This housing is the pressure-tight core of a sewer camera's tilting eye. The pan axis is the datum, front negative.

It swings in a fork 35.6 mm wide, whose floor is 33 mm behind the axis. Two trunnions with 7 mm ends carry it from the sides; one is hollow for wires. A 3 mm pin, 10 mm behind the axis, stands 1.2 mm into the housing's left side and must stop it at 137 degrees each way. Stop load: 70 N.

Inside is a zoom camera, 16 × 20 mm, from +15 to −10 mm, with a 13.5 mm lens reaching −18.7. It goes in from behind on a cap. In front of −19 mm come a 17.6 mm window, 3 mm thick, and a light ring in its own face, 5 mm deep. A bezel with six M1.6 screws on a 21 mm circle clamps them.

Gas fill inside, 1 bar of water outside. We make 200 a year.

I keep the light outside the pressure wall, so that only its leads need a sealed passage. The front wall is 6 mm thick. It has a 14 mm hole for the lens, a seat 0.8 mm deep that squeezes the window's 1 mm O-ring, and one 4.4 mm hole where the leads are potted. The bezel's threads are 5 mm deep and stay blind, so they cannot leak.

The section is a 43 mm circle cut to 35 mm width, which leaves 0.3 mm to each fork cheek. A room of 24.8 by 34 mm opens to the rear and leaves side walls of 5.1 mm. They hold the pressed trunnions and, on the left, the stop: an arc groove 3.4 mm wide and 1.6 mm deep, with 3.5 mm of wall behind it. The groove's ends bear about 19 MPa at 70 N.

The rear seal's groove is a simple step round the room; the cap's pilot forms its inner wall. It is milled from 6061 in four set-ups.

The model, in CadQuery:

```python
"""Optical housing. Its front wall holds the gas fill; the light lies outside it, and its two leads are potted in the one hole."""

import math
import cadquery as cq

SIDES = (1, -1)
FINE_CORD_W = 1.3
FINE_CORD_H = 0.76
PAN_RANGE = 135
EYE_X = 17.5
EYE_D = 43
EYE_FACE = 24
EYE_BACK = 16.5
EYE_WALL = 13
GLASS_D = 17.6
FACE_T = 5
PAN_STOP, PAN_STOP_R = PAN_RANGE + 2, 10


def polar(r, degrees):
    return r * math.cos(math.radians(degrees)), r * math.sin(math.radians(degrees))


def bolt_circle(d, count, first=0):
    return [polar(d / 2, first + 360 * k / count) for k in range(count)]


BEZEL_SCREWS = bolt_circle(21, 6)
CAP_SCREWS = [(s * 15.2, t * 11) for s in SIDES for t in SIDES]
LIGHT_PADS = (0, 14.6)


def on_x(x):
    return cq.Workplane("YZ", origin=(x, 0, 0))


def on_y(y):
    return cq.Workplane("XZ", origin=(0, y, 0))


def stop_track(plane, r, half, pin):
    """The arc about +x in which a pin has half degrees of travel each way."""
    half -= math.degrees(0.2 / r)
    w = pin / 2 + 0.2
    (x, y), (dx, dy) = polar(r, half), polar(w, half + 90)
    start = polar(r + w, -half)
    return (
        plane.moveTo(*start)
        .threePointArc((r + w, 0), polar(r + w, half))
        .threePointArc((x + dx, y + dy), polar(r - w, half))
        .threePointArc((r - w, 0), polar(r - w, -half))
        .threePointArc((x + dx, -y - dy), start)
        .close()
    )


def eye_room(grown=0.0):
    return cq.Sketch().rect(24.8 + 2 * grown, 34 + 2 * grown).vertices().fillet(8 + grown)


wall = on_y(FACE_T - EYE_FACE)
back = on_y(EYE_BACK)

result = (
    wall.circle(EYE_D / 2)
    .extrude(FACE_T - EYE_FACE - EYE_BACK)
    .intersect(cq.Workplane("XY").box(2 * EYE_X, 2 * EYE_FACE, EYE_D + 1))
    .copyWorkplane(back)
    .placeSketch(eye_room())
    .cutBlind(EYE_BACK + EYE_WALL)
    .copyWorkplane(back)
    .placeSketch(eye_room(FINE_CORD_W))
    .cutBlind(FINE_CORD_H)
    .copyWorkplane(wall)
    .circle(GLASS_D / 2 + 0.1)
    .cutBlind(-0.8)
    .copyWorkplane(wall)
    .circle(14 / 2)
    .cutBlind(-7)
    .copyWorkplane(wall)
    .pushPoints(BEZEL_SCREWS)
    .circle(1.6 / 2)
    .cutBlind(-5)
    .copyWorkplane(wall)
    .pushPoints([LIGHT_PADS])
    .circle(4.4 / 2)
    .cutBlind(-7)
    .copyWorkplane(back)
    .pushPoints(CAP_SCREWS)
    .circle(1.6 / 2)
    .cutBlind(5)
    .copyWorkplane(on_x(-EYE_X))
    .circle(7 / 2)
    .cutBlind(2 * EYE_X)
    .cut(stop_track(on_x(EYE_X), PAN_STOP_R, PAN_STOP, 3).extrude(-1.6))
)
```
